Hold a servo motor's rear bearing in line with the front one, and its resolver behind it. Z runs rearward from the rear face of the housing's 7 mm web; angles counter-clockwise from behind.
- Web: 38 mm H7 bore; M3 threads at radius 22.5, at 20°, 160°, 225°, 315°; 3 mm dowel at 202°, 3.5 mm proud.
- Bearing: 22 x 7 mm, Z -7 to 0. It must slide but not creep round. A 21.7 x 17 mm wave washer behind it gives 60 N at 1.6 mm.
- Resolver stator: 37 mm, Z 6.5 to 10.5; windings inside 33.5 mm stand 2.5 mm out of both faces. It is turned to set zero, then fixed.
- Plugs and an earth screw need access from behind between 42° and 137°, outside radius 15.

The surrounding room is 53.6 mm across. Radial load: 131 N. 400 a year.

Alignment comes first, so spigot and bearing seat are turned in one chucking, in aluminium 6061-T6. The spigot is 37.99 mm for the 38 mm bore. The dowel hole has 0.1 mm of play: it fixes only the angle and does not fight the spigot.

The seat is 22.01 mm, so the bearing slides under the washer, which bears on a step at Z 1.6. A groove in the seat takes an O-ring that grips the outer ring against creep. The hub is 27 mm and leaves 1.35 mm behind the groove.

The resolver turns in a 37.04 mm recess and rests on a ledge outside 34.5 mm, clear of its windings. Three M2.5 threads take clamps. The rim stands level with the resolver's rear face, and the floor between them is 0.4 mm lower, so each clamp bridges and grips.

A sector from 38° to 142° outside radius 14.5, with rounded inner corners, is milled away for the plugs. The hub stays whole. Scallops give the M3 heads room.

The model, in FreeCAD:

```python
"""Bearing carrier. Z runs rearward from the motor's mounting face, so the web's rear face, Z 0 in the brief, is at WEB_END, 71.5."""

import math
import FreeCAD as App
import Part
from FreeCAD import Vector

EDGE = 0.3
LEAD = 0.5
RAMP = 1.0  # from the bearing's front face to the O-ring's groove
PILOT_PLAY = 0.04
M3_CLEAR = 3.4
M25 = 2.5
GLAND_W = 2.1
GLAND_DEPTH = 1.15
REAR_BEARING = (8, 22, 7, 12.5)
REAR_BEARING_Z = 64.5
REAR_BEARING_END = REAR_BEARING_Z + REAR_BEARING[2]
WAVE_ROOM = 1.6
WEB_END = 71.5
WEB_BORE = 38
SCREW_R = 22.5
CARRIER_ANGLES = (20, 160, 225, 315)
DOWEL_D, DOWEL_L, DOWEL_IN, DOWEL_ANGLE = 3, 8, 4.5, 202  # ISO 2338
DOWEL_HOLES = DOWEL_IN + LEAD, DOWEL_L - DOWEL_IN + LEAD  # blind in web and carrier, so that it cannot walk out
CARRIER_D, HUB_D, HUB_Z, SPIGOT_L, CARRIER_FLANGE, CARRIER_BORE, SLIP = 51, 27, 64, 3, 3, 17, 0.02
SPIGOT_PLAY = 0.01  # H7/g6 in the web: it sets the rear bearing in line with the front one
SECTOR_R, SECTOR_ANGLES, SECTOR_FILLET, SCALLOP_W = 14.5, (38, 142), 3.5, 6.4
RESOLVER_D = 37
RESOLVER_T = 4
RESOLVER_Z = 78
RESOLVER_SEAT_D = 34.5
RESOLVER_END = RESOLVER_Z + RESOLVER_T
CLAMP_R = 21.3
CLAMP_ANGLES = (0, 180, 270)
HEEL_D, HEEL_H = 46, 0.4  # each clamp bridges from this rim to the core, and so grips a thin core as well as a thick one


def polar(radius, angle, z, across=0):
    a = math.radians(angle)
    return Vector(radius * math.cos(a) - across * math.sin(a), radius * math.sin(a) + across * math.cos(a), z)


def half_section(outline):
    points = [Vector(d / 2, 0, z) for d, z in outline]
    return Part.Face(Part.makePolygon(points + points[:1]))


SPIGOT_Z, SPRING_SEAT = WEB_END - SPIGOT_L, REAR_BEARING_END + WAVE_ROOM
CREEP_GLAND_Z = REAR_BEARING_Z + RAMP  # an O-ring keeps the sliding outer ring from creeping round
CARRIER_FLOOR, HEEL_Z = WEB_END + CARRIER_FLANGE, RESOLVER_END - HEEL_H
SPIGOT_D, RECESS_D, DOWEL_CLEAR = WEB_BORE - SPIGOT_PLAY, RESOLVER_D + PILOT_PLAY, DOWEL_D + 0.1
CARRIER_OUTSIDE = [(HUB_D - 2 * EDGE, HUB_Z), (HUB_D, HUB_Z + EDGE), (HUB_D, SPIGOT_Z), (SPIGOT_D - 2 * LEAD, SPIGOT_Z), (SPIGOT_D, SPIGOT_Z + LEAD),
                   (SPIGOT_D, WEB_END), (CARRIER_D - 2 * EDGE, WEB_END), (CARRIER_D, WEB_END + EDGE), (CARRIER_D, RESOLVER_END)]
CARRIER_SEAT = [(REAR_BEARING[1] + 2 * LEAD, HUB_Z), (REAR_BEARING[1] + SLIP / 2, HUB_Z + LEAD), (REAR_BEARING[1] + SLIP / 2, SPRING_SEAT), (CARRIER_BORE, SPRING_SEAT)]
CARRIER_RECESS = [(HEEL_D + 2 * HEEL_H, RESOLVER_END), (HEEL_D, HEEL_Z), (RECESS_D + 2 * EDGE, HEEL_Z), (RECESS_D, HEEL_Z - EDGE), (RECESS_D, RESOLVER_Z),
                  (RESOLVER_SEAT_D, RESOLVER_Z), (RESOLVER_SEAT_D, CARRIER_FLOOR), (CARRIER_BORE, CARRIER_FLOOR)]


def lead_sector():
    """The gap in the carrier through which the plugs and the earth lug are reached."""
    height = RESOLVER_END - HUB_Z
    apex = Vector(0, 0, HUB_Z)
    outline = Part.makePolygon([apex] + [polar(CARRIER_D, a, HUB_Z) for a in SECTOR_ANGLES] + [apex])
    sector = Part.Face(outline).extrude(Vector(0, 0, height))
    sector = sector.cut(Part.makeCylinder(SECTOR_R, height, apex))
    corners = [e for e in sector.Edges if e.BoundBox.ZLength > height / 2 and e.CenterOfMass.y < SECTOR_R]
    return sector.makeFillet(SECTOR_FILLET, corners)


def scallop(angle):
    """The room for a screw's head, open to the outside."""
    r = SCALLOP_W / 2
    start, end = polar(SCREW_R, angle, CARRIER_FLOOR, r), polar(SCREW_R, angle, CARRIER_FLOOR, -r)
    arc = Part.Arc(start, polar(SCREW_R - r, angle, CARRIER_FLOOR), end).toShape()
    sides = Part.makePolygon([end, polar(CARRIER_D, angle, CARRIER_FLOOR, -r), polar(CARRIER_D, angle, CARRIER_FLOOR, r), start])
    return Part.Face(Part.Wire([arc] + sides.Edges)).extrude(Vector(0, 0, RESOLVER_END - CARRIER_FLOOR))


carrier = half_section(CARRIER_OUTSIDE + CARRIER_RECESS + CARRIER_SEAT[::-1]).revolve(Vector(0, 0, 0), Vector(0, 0, 1), 360)
carrier = carrier.cut(Part.makeCylinder(REAR_BEARING[1] / 2 + GLAND_DEPTH, GLAND_W, Vector(0, 0, CREEP_GLAND_Z)))
carrier = carrier.cut(lead_sector())
for angle in CARRIER_ANGLES:
    carrier = carrier.cut(scallop(angle))
    carrier = carrier.cut(Part.makeCylinder(M3_CLEAR / 2, RESOLVER_END - HUB_Z, polar(SCREW_R, angle, HUB_Z)))
for angle in CLAMP_ANGLES:
    carrier = carrier.cut(Part.makeCylinder(M25 / 2, RESOLVER_END - HUB_Z, polar(CLAMP_R, angle, HUB_Z)))
carrier = carrier.cut(Part.makeCylinder(DOWEL_CLEAR / 2, DOWEL_HOLES[1], polar(SCREW_R, DOWEL_ANGLE, WEB_END)))

result = carrier.removeSplitter()
Part.show(result)
```
